Design the rim that carries a drive wheel's tyre on its gearmotor. Measure from the end face of the gearmotor's output flange, outward positive.

The flange is 50 mm in diameter and has five M6 threads, 14 deep, on a 36 mm circle. The tyre is a foam-filled 200 × 50 for a 4 inch split rim: bead seat 100 mm in diameter and 34 mm wide, its middle at +22. A loose ring closes the outer side: 116 mm outside, 75.3 bore, 3 thick, with six 5.5 mm holes on an 88 mm circle.

Watch the four M6 screw heads on the gearmotor's mounting. They stand on a 70 mm circle, are 10 mm across and reach up to 0.

Load: 1,000 N on the tyre when the robot's arm leans over that side, and 40 Nm of drive torque. Dry factory floor. 100 a year.

A foam-filled tyre can't be levered over a flange, so one flange must come off. The rim therefore has a fixed inner flange and an open outer end for the loose ring.

Everything but the holes is round, so it is turned from 6061-T6 bar, and then drilled and tapped. A 2 mm deep recess of 50.05 mm centres it on the gearmotor. The web behind is 8 mm thick, with five clearance holes. At 40 Nm each screw carries 40 / 0.018 / 5 = 444 N, little for an M6.

The screw heads shape the inner side. The centring boss is 57 mm across and passes 1.5 mm inside them; the flange, 116 mm across, begins at +1.5 and clears their tops by as much.

The barrel is bored to 70 mm, which leaves a 15 mm wall. That gives the six M5 threads room on the 88 mm circle. A 75 mm lip centres the loose ring, and stops 0.5 mm short of its outer face.

The model, in build123d:

```python
"""Rim. Z runs outward along the axle from the robot's middle; the end face of the gearmotor's flange, the brief's 0, is at z = 183.05."""

import math
from types import SimpleNamespace as Sizes
from build123d import *

Z = Vector(0, 0, 1)


def polar(r, angle, z=0):
    return Vector(r * math.cos(math.radians(angle)), r * math.sin(math.radians(angle)), z)


FIT = 0.05
LEAD_IN = 0.5
PILOT_L = 2
CHASSIS_X = 152
WHEEL_X = 205
HUB_CIRCLE = 36
HUB_D = 50
HUB_WEB = 8
BEAD_D, BEAD_W, RIM_OD, RIM_BORE, RIM_PILOT, RIM_RING_T, RIM_CIRCLE = 100, 34, 116, 70, 75, 3.04, 88  # 4 inch split rim
SWING_X = CHASSIS_X + 6
SWING_T = 19.05
HUB_X = SWING_X + SWING_T + 4
PITCH = {2.5: 0.45, 3: 0.5, 4: 0.7, 5: 0.8, 6: 1, 8: 1.25, 10: 1.5}
CLEAR = {2.5: 2.9, 3: 3.4, 4: 4.5, 5: 5.5, 6: 6.6, 8: 9, 10: 11}


def around(n, start=0):
    return [start + 360 * k / n for k in range(n)]


def facing(at, way):
    """The place at a point, with its Z along way."""
    return Location(Plane(origin=Vector(at), z_dir=Vector(way)))


def chamfered(points):
    """A turned outline (diameter, z) or (diameter, z, chamfer), as (radius, z) with the chamfers cut."""
    plain, out = [Vector(p[0] / 2, p[1]) for p in points], []
    for k, p in enumerate(points):
        ends = (plain[k - 1], plain[(k + 1) % len(plain)])
        out += [plain[k] + (e - plain[k]).normalized() * p[2] for e in ends] if len(p) > 2 else [plain[k]]
    return [(p.X, p.Y) for p in out]


def turned(points):
    """The body of revolution about Z of a turned outline."""
    with BuildPart() as body:
        with BuildSketch(Plane.XZ):
            Polygon(*chamfered(points), align=None)
        revolve(axis=Axis.Z)
    return body.part


def hole(at, way, d, depth, **more):
    """A drilled hole from a point along way. more: thread, pitch, sink (the countersink's diameter), ream, flat, blind."""
    return Sizes(**{"at": Vector(at), "way": Vector(way).normalized(), "d": d, "depth": depth, "thread": 0, "pitch": 0, "sink": 0, "ream": False, "flat": False, "blind": False, "above": 0.3, **more})


def tapped(at, way, d, depth, blind=False, pitch=None):
    """A tapped hole; a blind one is drilled 3 pitches deeper than its thread."""
    return hole(at, way, d, depth, thread=d, pitch=pitch or PITCH[d], blind=blind)


def drilled(holes):
    """The room that these holes take."""
    tools = []
    for h in holes:
        core = round(h.d - h.pitch, 1) if h.thread and h.blind else h.d
        end = h.depth + (3 * h.pitch if core < h.d else 0)
        mouth = [(h.sink + 2 * h.above, -h.above), (h.d, (h.sink - h.d) / 2)] if h.sink else [(h.d, -h.above)]
        run_out = [(core, h.depth), (core, end)] if core < h.d else []
        point = 0.3 * core if h.blind and not h.flat else 0
        tools.append(turned([(0, -h.above), *mouth, (h.d, h.depth), *run_out, (0, end + point)]).moved(facing(h.at, h.way)))
    return tools


def on_circle(d, z, angles):
    return [polar(d / 2, a, z) for a in angles]


def clear(at, way, d, depth):
    return hole(at, way, CLEAR[d], depth)


RIM_IN, RIM_OUT = WHEEL_X - BEAD_W / 2, WHEEL_X + BEAD_W / 2


def rim_outline():
    face, tip = HUB_X + PILOT_L, RIM_OUT + RIM_RING_T - 0.5
    return [(20, face), (HUB_D + FIT, face), (HUB_D + FIT, HUB_X, LEAD_IN), (HUB_D + 7, HUB_X), (HUB_D + 7, HUB_X + 3.5), (RIM_OD, HUB_X + 3.5, LEAD_IN), (RIM_OD, RIM_IN, LEAD_IN), (BEAD_D, RIM_IN),
            (BEAD_D, RIM_OUT, 1), (RIM_PILOT, RIM_OUT), (RIM_PILOT, tip, LEAD_IN), (RIM_BORE, tip, LEAD_IN), (RIM_BORE, face + HUB_WEB), (20, face + HUB_WEB)]


def rim_holes():
    return [clear(p, -Z, 6, HUB_WEB) for p in on_circle(HUB_CIRCLE, HUB_X + PILOT_L + HUB_WEB, around(5))]


def rim_ring_holes():
    return [tapped(p, -Z, 5, 11, blind=True) for p in on_circle(RIM_CIRCLE, RIM_OUT, around(6))]


body = turned(rim_outline())
holes = rim_holes() + rim_ring_holes()

with BuildPart() as part:
    add(body)
    add(drilled(holes), mode=Mode.SUBTRACT)

result = part.part
```
